- Carries 30 kg along a belt axis. Datum: its middle, on top of its guide blocks; mm.
- Four blocks, 34 wide, at x ±34.5, y ±36; M4 threads on a 26 square.
- Load plate at z 25: M6 screws at x ±35 and ±55, y ±55; 5 mm dowels at x 0, y ±55.
- Fixed cover above the middle: ribs down to z 7 (y 28.5 to 40), lips to z 11.5, sides at y ±48.5. It sags 4 mm between its ends; rollers on the belt clamps lift it as they pass, to 0.2 mm below these heights.
- Belt: 5 mm pitch, 20 wide, pitch line z 8.5. Both ends finish here, pulling 894 N, under two clamps at x ±32.5 with M4 screws 25 × 28.6 apart. It returns below z −23.
- Buffers, 20 in diameter, at z −9, strike at x ±60 with 6 kN.
- Sensor flags: M3 screws at x ±27, z 12.7, on sides y ±60.
- 400 a year.

The load sits above a cover that doesn't travel with it, so the carriage has to reach round it. I mill it from 6061-T6 plate, 132 × 120 mm, block seats first, and finish the load faces from those.

A web 5.5 mm thick passes 1.5 mm under the cover's ribs, or 1.3 mm where the cover rests on the clamps' rollers. Outside it the section steps up to 10 mm, and two wings 10 mm thick rise past the cover to z 25. The outer block screws' counterbores cut into the wings' inner faces.

The belt's ends lie in a raised bed with 21 grooves, so teeth carry the pull and not friction.

Below the web, a keel 3.5 mm deep bears on the +y blocks and leaves 0.3 mm at the others. A rib 22 mm wide reaches down to z −18.5, above the returning belt, and meets the buffers: 6,000 N on a buffer's section of 314 mm² is 19 MPa. The ends are notched 6 mm for them.

The model, in build123d:

```python
"""Carriage. x and y count from its middle, heights from the underside of the axis's base: the brief's z 0 lies at 48.5."""

import math
from build123d import *

UP = (0, 0, 1)
SIDES = (-1, 1)
ON_BASE, FROM_TOP = (Align.CENTER, Align.CENTER, Align.MIN), (Align.CENTER, Align.CENTER, Align.MAX)
PITCH = {3: 0.5, 4: 0.7, 5: 0.8, 6: 1.0}
CORE = {3: 2.5, 4: 3.3, 5: 4.2, 6: 5.0}  # tap drills
CLEAR = {3: 3.4, 4: 4.5, 5: 5.5}
SINK = {4: 8, 5: 9}  # counterbores
RUN_OUT = 2.5  # pitches of drilled hole under a blind thread
LEAD_IN = 0.3
BASE_W = 120
HALF = BASE_W / 2
DECK = 24.5
RAIL_Y = 36
BLOCK_W = 34
BLOCK_H = 24
BLOCK_GRID = 26
BLOCK_X = 34.5  # from the carriage's middle
AXIS_Z = 39.5
HTD_5M = dict(pitch=5, back=1.15, land=0.57, tooth=[(0.65, 2.0), (1.35, 1.2), (1.5, 0)], groove_r=1.6, deep=2.2, tip_r=0.45)
BELT_PITCH = HTD_5M["pitch"]
MAIN_TEETH = 22
LEAD = MAIN_TEETH * BELT_PITCH
STRAND_Z = AXIS_Z + LEAD / (2 * math.pi)  # pitch line of the upper strand
CARRIAGE_L, WING_T, WING_Z, WING_CHAMFER = 132, 10, 73.5, 0.5
SEAT_Z = DECK + BLOCK_H
WING_HOLES_X, WING_THREAD, WING_DOWEL, WING_DOWEL_DEEP = (-55, -35, 35, 55), 12, 5, 8  # four M6 and one H7 dowel hole a wing
GUTTER_Z, GUTTER_OUT, STEP_Z, BLOCK_HEAD_Z = 54, 41.5, 58.5, 53.5  # the web passes 1.5 under the cover's ribs and lips
KEEL_H, KEEL_PLAY = 3.5, 0.3  # the keel bears on the left blocks
STRIKER_W, STRIKER_Z = 22, 30  # a rib under the keel meets the buffers, between the belt's strands
NOTCH_W, NOTCH_DEEP, NOTCH_R = 34, 6, 5.5  # room for a buffer at each end
BED_L, BED_W, BED_GROOVE, BED_GROOVE_DEEP, BED_MOUTH = 105, 37, 3, 2.35, 3.8
CLAMP_L = 40
CLAMP_GRID = (25, 28.6)
CLAMP_SQUEEZE = 0.2  # drawn down on the bed, a clamp presses the belt between its teeth by 12%
CLAMP_X, BED_Z = (BED_L - CLAMP_L) / 2, round(STRAND_Z - HTD_5M["land"] + CLAMP_SQUEEZE, 2)
FLAG_GRID = 54
FLAG_Z = 61.2
FLAG_THREAD = 5.8
INNER_SCREWS, OUTER_SCREWS = [[(a * BLOCK_X + b * BLOCK_GRID / 2, s * (RAIL_Y + row * BLOCK_GRID / 2)) for s in SIDES for a in SIDES for b in SIDES] for row in SIDES]
CLAMP_HOLES = [(a * CLAMP_GRID[0] / 2, s * CLAMP_GRID[1] / 2) for a in SIDES for s in SIDES]
CLAMP_SCREWS = [(a * CLAMP_X + x, y) for a in SIDES for x, y in CLAMP_HOLES]
BED_GROOVES = [(k + 0.5) * BELT_PITCH - BED_L / 2 for k in range(BED_L // BELT_PITCH)]
WING_HOLES = [(x, s * (HALF - WING_T / 2)) for s in SIDES for x in WING_HOLES_X]
WING_DOWELS = [(0, s * (HALF - WING_T / 2)) for s in SIDES]


def facing(at, out):
    """The place at a point on a face, with z pointing out of it."""
    return Plane(at, z_dir=out).location


def drilled(points, out, d, depth):
    with Locations(*[facing(p, out) for p in points]):
        Cylinder(d / 2, depth, align=FROM_TOP, mode=Mode.SUBTRACT)


def chamfered(points, out, d, size=LEAD_IN):
    with Locations(*[facing(p, out) for p in points]):
        Cone(d / 2, d / 2 + size, size, align=FROM_TOP, mode=Mode.SUBTRACT)


def tapped(points, out, size, depth):
    """A blind thread with its run-out."""
    drilled(points, out, size, depth)
    drilled(points, out, CORE[size], depth + RUN_OUT * PITCH[size])


def reamed(points, out, d, depth):
    drilled(points, out, d, depth)
    chamfered(points, out, d)


def counterbored(points, out, size, sink, depth):
    drilled(points, out, CLEAR[size], depth)
    drilled(points, out, SINK[size], sink)


def mirrored(half):
    """A whole outline from the half that starts and ends on its middle line."""
    return half[1:-1] + [(-y, z) for y, z in half[-2:0:-1]]


def corners(sketch, points):
    """The sketch's vertices at these points, on both sides of its middle line."""
    return [v for v in sketch.vertices() if any(math.hypot(abs(v.X) - y, v.Y - z) < 0.01 for y, z in points)]


wing, keel, half_l = HALF - WING_T, RAIL_Y - BLOCK_W / 2, CARRIAGE_L / 2
half = [(0, SEAT_Z), (HALF, SEAT_Z), (HALF, WING_Z), (wing, WING_Z), (wing, STEP_Z), (GUTTER_OUT, STEP_Z), (GUTTER_OUT, GUTTER_Z), (0, GUTTER_Z)]
with BuildPart() as carriage:
    with BuildSketch(Plane.YZ) as section:
        Polygon(*mirrored(half), align=None)
        chamfer(corners(section, half[2:4]), WING_CHAMFER)
        with Locations((KEEL_PLAY / 2, SEAT_Z)):
            Rectangle(2 * keel - KEEL_PLAY, KEEL_H, align=(Align.CENTER, Align.MAX))
        with Locations((0, SEAT_Z)):
            Rectangle(STRIKER_W, SEAT_Z - STRIKER_Z, align=(Align.CENTER, Align.MAX))
    extrude(amount=half_l, both=True)
    with BuildSketch():
        with Locations(*[(s * half_l, 0) for s in SIDES]):
            RectangleRounded(2 * NOTCH_DEEP, NOTCH_W, NOTCH_R)
    extrude(amount=GUTTER_Z, mode=Mode.SUBTRACT)
    with Locations((0, 0, GUTTER_Z)):
        Box(BED_L, BED_W, BED_Z - GUTTER_Z, align=ON_BASE)
    with BuildSketch(Plane.XZ):
        with Locations(*[(x, BED_Z) for x in BED_GROOVES]):
            SlotOverall(2 * BED_GROOVE_DEEP, BED_GROOVE, rotation=90)
            RegularPolygon(BED_MOUTH / 2, 4)  # eased mouths clear the teeth's roots
    extrude(amount=BED_W / 2, both=True, mode=Mode.SUBTRACT)
    drilled([(x, y, BED_Z) for x, y in CLAMP_SCREWS], UP, 4, BED_Z - SEAT_Z + KEEL_H)
    # the outer row of counterbores flutes the wings' inner faces
    for holes, top in ((OUTER_SCREWS, WING_Z), (INNER_SCREWS, GUTTER_Z)):
        counterbored([(x, y, top) for x, y in holes], UP, 4, top - BLOCK_HEAD_Z, top - SEAT_Z)
    tapped([(x, y, WING_Z) for x, y in WING_HOLES], UP, 6, WING_THREAD)
    reamed([(x, y, WING_Z) for x, y in WING_DOWELS], UP, WING_DOWEL, WING_DOWEL_DEEP)
    for s in SIDES:
        tapped([(a * FLAG_GRID / 2, s * HALF, FLAG_Z) for a in SIDES], (0, s, 0), 3, FLAG_THREAD)

result = carriage.part
```
